The left arm of a drumming tin robot swings on a flat inner plate, 0.3 mm thick, and this part is the outside that people see; the plate will be cut to its outline. Taking the pivot on the plate's outer face as datum, with the arm down, a pivot post with its collar, 3 mm across, stands 4.1 mm out, and the drumstick's rivet head, 1.6 mm across and 0.3 mm high, lies 30 mm ahead and 14.4 mm below. It should read as a shoulder, a bent elbow and an open hand, stand at most 7 mm out from the plate, bear a finger's push of 5 N and a fall onto the drum every second, and be made 50,000 times a year from sheet that is already decorated.

Looks and cover decide this piece, since the plate behind it does the swinging. It is drawn from 0.2 mm tinplate in two stages, as a shell 4.8 mm deep. That leaves 4.6 mm inside, and a low boss over the shoulder adds 0.7 mm above the post's end.

The outline is three discs joined by bars 8.6 mm wide: radius 8.6 mm at the shoulder, 6.5 mm at the elbow and 6.8 mm at the hand, centred on the stick. A notch of 2.8 mm radius opens the hand to a claw. Inner corners are blended with 1.8 mm and the outer edge with 1.2 mm, so that the sheet can flow.

Three tabs, 1.8 mm wide, are folded over the plate at shoulder, elbow and the root of the claw. They close the arm into a box without heat, and their spread keeps the long bent shape from lifting.

The part in CadQuery (millimetres):

```python
"""Left arm."""

from math import acos, asin, atan2, cos, degrees, radians, sin, sqrt, tan
import cadquery as cq

TIN = 0.2  # tinplate
TAB_FOOT = 1.5
ARM_H = 4.8
ARM_R = 1.2
SHOULDER_DISC = (cq.Vector(-0.5, -3), 8.6)
ELBOW_DISC = (cq.Vector(-12.6, -20.1), 6.5)
HAND_DISC = (cq.Vector(-30, -14.4), 6.8)
UPPER_ARM_W, FOREARM_W, ARM_BLEND = 8.6, 8.6, 1.8
CLAW_ANGLE, CLAW_AT, CLAW_R = 168, 7.4, 2.8
BOSS_H, BOSS_SLOPE = 0.7, 30
ARM_T, ARM_TAB_W = 0.3, 1.8  # the inner plate, and the tabs folded over it


def polar(r, angle):
    return cq.Vector(r * cos(radians(angle)), r * sin(radians(angle)))


def bearing(v):
    return degrees(atan2(v.y, v.x))


def blend(disc, other, width, side, grow):
    """Ends of the blend between a disc and the limb to another disc: on the disc, and on the limb's edge."""
    centre, r = disc
    way = bearing(other[0] - centre)
    reach, aside = r + ARM_BLEND, width / 2 + ARM_BLEND
    on_disc = centre + polar(r + grow, way + side * degrees(asin(aside / reach)))
    on_limb = centre + polar(sqrt(reach**2 - aside**2), way) + polar(width / 2 + grow, way + 90 * side)
    return on_disc, on_limb


def claw_tip(side, grow):
    """Ends of the rounding at a tip of the claw: on the hand, and in the claw."""
    centre, r = HAND_DISC
    claw = centre + polar(CLAW_AT, CLAW_ANGLE)
    a, b = r - ARM_BLEND, CLAW_R + ARM_BLEND
    angle = CLAW_ANGLE + side * degrees(acos((a**2 + CLAW_AT**2 - b**2) / (2 * a * CLAW_AT)))
    middle = centre + polar(a, angle)
    return centre + polar(r + grow, angle), claw + (middle - claw).normalized() * (CLAW_R - grow)


def arm_outline(grow):
    shoulder_a, upper_a = blend(SHOULDER_DISC, ELBOW_DISC, UPPER_ARM_W, 1, grow)
    shoulder_b, upper_b = blend(SHOULDER_DISC, ELBOW_DISC, UPPER_ARM_W, -1, grow)
    elbow_a, upper_c = blend(ELBOW_DISC, SHOULDER_DISC, UPPER_ARM_W, 1, grow)
    elbow_b, fore_a = blend(ELBOW_DISC, HAND_DISC, FOREARM_W, -1, grow)
    hand_a, fore_b = blend(HAND_DISC, ELBOW_DISC, FOREARM_W, 1, grow)
    tip_a, claw_a = claw_tip(-1, grow)
    tip_b, claw_b = claw_tip(1, grow)
    hand_b, fore_c = blend(HAND_DISC, ELBOW_DISC, FOREARM_W, -1, grow)
    elbow_c, fore_d = blend(ELBOW_DISC, HAND_DISC, FOREARM_W, 1, grow)
    elbow_d, upper_d = blend(ELBOW_DISC, SHOULDER_DISC, UPPER_ARM_W, -1, grow)

    # each run is a straight edge followed by tangent arcs
    runs = [
        (upper_a, shoulder_a, shoulder_b, upper_b),
        (upper_c, elbow_a, elbow_b, fore_a),
        (fore_b, hand_a, tip_a, claw_a, claw_b, tip_b, hand_b, fore_c),
        (fore_d, elbow_c, elbow_d, upper_d),
    ]
    outline = cq.Workplane("XY").moveTo(upper_d.x, upper_d.y)
    for straight, *arcs in runs:
        outline = outline.lineTo(straight.x, straight.y)
        for p in arcs:
            outline = outline.tangentArcPoint((p.x, p.y), relative=False)
    return outline.close()


def arm_tabs():
    """Root and inward direction of the tabs at shoulder, elbow and claw."""
    discs = [
        (centre + polar(r - 0.65 * TIN, angle), polar(-1, angle))
        for (centre, r), angle in ((SHOULDER_DISC, 0), (ELBOW_DISC, -90))
    ]
    return discs + [(HAND_DISC[0] + polar(CLAW_AT - CLAW_R - 0.2 * TIN, CLAW_ANGLE), polar(-1, CLAW_ANGLE))]


def tab(root, toward, through, width, foot=TAB_FOOT, t=TIN):
    """A tab that passes down through so much metal and is folded flat behind it."""
    lap = 0.15
    reach = lap + through + t / 2
    along = cq.Vector(0, 0, -1)
    plane = cq.Plane(origin=root - along * lap, xDir=along, normal=along.cross(toward))
    return (
        cq.Workplane(plane)
        .moveTo(0, -t / 2)
        .lineTo(reach - t, -t / 2)
        .tangentArcPoint((reach + t / 2, t), relative=False)
        .lineTo(reach + t / 2, foot)
        .lineTo(reach - t / 2, foot)
        .lineTo(reach - t / 2, t)
        .tangentArcPoint((reach - t, t / 2), relative=False)
        .lineTo(0, t / 2)
        .close()
        .extrude(width / 2, both=True)
    )


def arm_form(inset):
    form = arm_outline(-inset).extrude(ARM_H - inset).faces(">Z").edges().fillet(ARM_R - inset)
    for centre, r in (SHOULDER_DISC, ELBOW_DISC):
        foot = r - ARM_R - 0.1 - inset * tan(radians(BOSS_SLOPE) / 2)
        boss = cq.Solid.makeCone(
            foot,
            foot - BOSS_H / tan(radians(BOSS_SLOPE)),
            BOSS_H,
            pnt=centre + cq.Vector(0, 0, ARM_H - inset),
        )
        form = form.union(cq.Workplane(obj=boss))
    return form


arm = arm_form(0).cut(arm_form(TIN))
for root, inward in arm_tabs():
    arm = arm.union(tab(root, inward, ARM_T, ARM_TAB_W))

result = arm
```
